We need the fixed half of a battery latch, 500 a year. The datum is on the top of the robot's 6 mm steel floor plate, directly under the outer face of the latch tongue when the battery is home; distances run outward and up, in mm.

The tongue is 30 wide and 2 thick, its lower edge 17.6 up. It can rise 5.5 against a spring of 4.5 to 9.5 N. The battery's underside passes 22 up. Pushing the battery in must lift the tongue by itself; after that the battery may creep out by 2 at most. Allow for someone pulling at 200 N without releasing the latch. The outer cover's inside face is 22 out. The part may be welded to the floor plate, which can have a slot wherever you want one.

The tongue has to ride up on the way in and meet a square face on the way out, so the profile is a ramp with a vertical back. I cut that profile by laser from 20 mm S355 plate; the plate's thickness becomes the catch's width, and no machining is needed.

The ramp starts 16 mm up, below the tongue's edge, and climbs at 20 degrees to 21.6 mm. With a friction of 0.3 the spring's 9.5 N resists the push with only about 9.5 × tan 37° = 7 N. The crest stays 0.4 mm under the battery. It overlaps the tongue by 4 mm, which the 5.5 mm of lift clears.

The back face stands 1.5 mm out from the tongue, so the latch drops freely and the creep stays within 2 mm. A 12 mm tenon, 5 mm deep, sets that distance in the floor plate's slot before welding. The 200 N pull is small for a block 17.5 mm long at its foot.

The part in build123d (millimetres):

```python
"""Latch catch. Drawn across the robot; the battery's latch drops behind it.

x points inward, y up, and z runs along the catch's width. The brief's datum is at x = -280, y = 32.
"""

from build123d import *

FLOOR_Z, FLOOR_T = 26, 6
FLOOR_TOP = FLOOR_Z + FLOOR_T
BLOCK = 20
TENON_H = 5
BATTERY_Z = (54, 132)
LATCH_Y = -280
CATCH_Y, CATCH_Z = (-299, -283.5, LATCH_Y - 1.5), (48, BATTERY_Z[0] - 0.4)  # its ramp of 20 degrees lifts the latch as the pack goes in, up to a friction of 0.6


def tenons(length, foot, *places):
    """Under the edge at which a plate stands on the floor."""
    with BuildSketch() as outline:
        with Locations(*[(x, foot) for x in places]):
            Rectangle(length, TENON_H, align=(Align.CENTER, Align.MAX))
    return outline.sketch


CATCH_TENON = 12
CATCH_TENON_Y = CATCH_Y[2] - CATCH_TENON / 2

(outer, crest, inner), (low, high) = CATCH_Y, CATCH_Z
with BuildPart() as catch:
    with BuildSketch():
        Polygon((outer, FLOOR_TOP), (inner, FLOOR_TOP), (inner, high), (crest, high), (outer, low), align=None)
        add(tenons(CATCH_TENON, FLOOR_TOP, CATCH_TENON_Y))
    extrude(amount=BLOCK)

result = catch.part
```
